- Keeps splashing water out where a flexible cable enters an industrial plug.
- The cable may be anything from 8 to 15 mm; the electrician adapts the part on site without a special tool.
- Datum: floor of a round cup, measured rearwards.
- It mounts on a rigid collar, 22 mm outside, 18.4 inside and 3.2 high.
- A rigid ring, 25.2 mm bore and 7 mm long, surrounds the collar on the same floor. From 5 mm on, the roots of six jaws stand inside its bore, 11.7 mm from the axis. The space between collar and ring must be sealed too.
- A nut's clamping thrust passes through that ring and must not pass through this part.
- It should stay on the collar while the cable is pushed through from behind.
- Outdoors at -25 to +40 °C; 200,000 a year.

Two leaks need closing: round the cable, and between collar and ring. One cap of chloroprene rubber does both.

Its skirt has a 21.4 mm bore, stretched by 0.6 mm over the collar so that it stays put. A bead 2.1 mm thick fills the 1.6 mm space to the ring, squeezed by 24%. The rest of the skirt is only 1.3 mm thick, so the ring slides over it easily. The seal ends at 4.7 mm, 0.3 mm short of the jaws' roots in the ring, and takes no thrust.

One bore cannot suit 8 to 15 mm. The end wall, 1.5 mm thick, starts with a 7 mm hole and has two tear-out rings, which open it to 9.2 or 11.8. Used for cables up to 10, 13 and 15 mm, the rubber stretches by 9 to 43%. Webs of 0.4 mm let the rings tear by hand.

Compression moulding parts the seal at the skirt's end, which keeps flash off the bead.

CAD program (build123d, mm):

```python
"""Cable seal. The cup's floor is at z = 0, and rearwards is -z."""

from build123d import *

COLLAR_H = 3.2
SEAL_T, SKIRT_BORE_R, SKIRT_T, SKIRT_Z, BEAD_T = 1.5, 10.7, 1.3, -0.4, 2.1  # as moulded: the collar stretches it, the ring round it squeezes it
SEAL_BORES, TEAR_W, TEAR_T = (7, 9.2, 11.8), 0.7, 0.4  # tear-out rings, for cables from 8, 10 and 13


def outline(*corners, plane=Plane.XZ):
    """A sketch through corners (r, z), or (r, z, radius) where one is rounded."""
    with BuildSketch(plane) as sketch:
        with BuildLine():
            Polyline([c[:2] for c in corners], close=True)
        make_face()
        for r, z, radius in (c for c in corners if len(c) == 3):
            fillet(sketch.vertices().sort_by_distance((r, z, 0))[0], radius)
    return sketch.sketch


back, skirt_r, bead_r = -COLLAR_H - SEAL_T, SKIRT_BORE_R + SKIRT_T, SKIRT_BORE_R + BEAD_T
bore_r, *tears = (d / 2 for d in SEAL_BORES)
with BuildPart() as seal:
    revolve(outline(
        (bore_r, -COLLAR_H), (SKIRT_BORE_R, -COLLAR_H), (SKIRT_BORE_R, SKIRT_Z), (skirt_r, SKIRT_Z), (skirt_r, -1.4), (bead_r, -2.1),
        (bead_r, -2.8), (skirt_r, back + 0.7), (skirt_r - 0.3, back), (bore_r + 0.15, back), (bore_r, back + 0.6)))
    for r in tears:
        revolve(outline((r, -COLLAR_H - TEAR_T), (r - TEAR_W / 2, -COLLAR_H - TEAR_T), (r - TEAR_W + 0.2, back), (r + 0.2, back)), mode=Mode.SUBTRACT)

result = seal.part
```
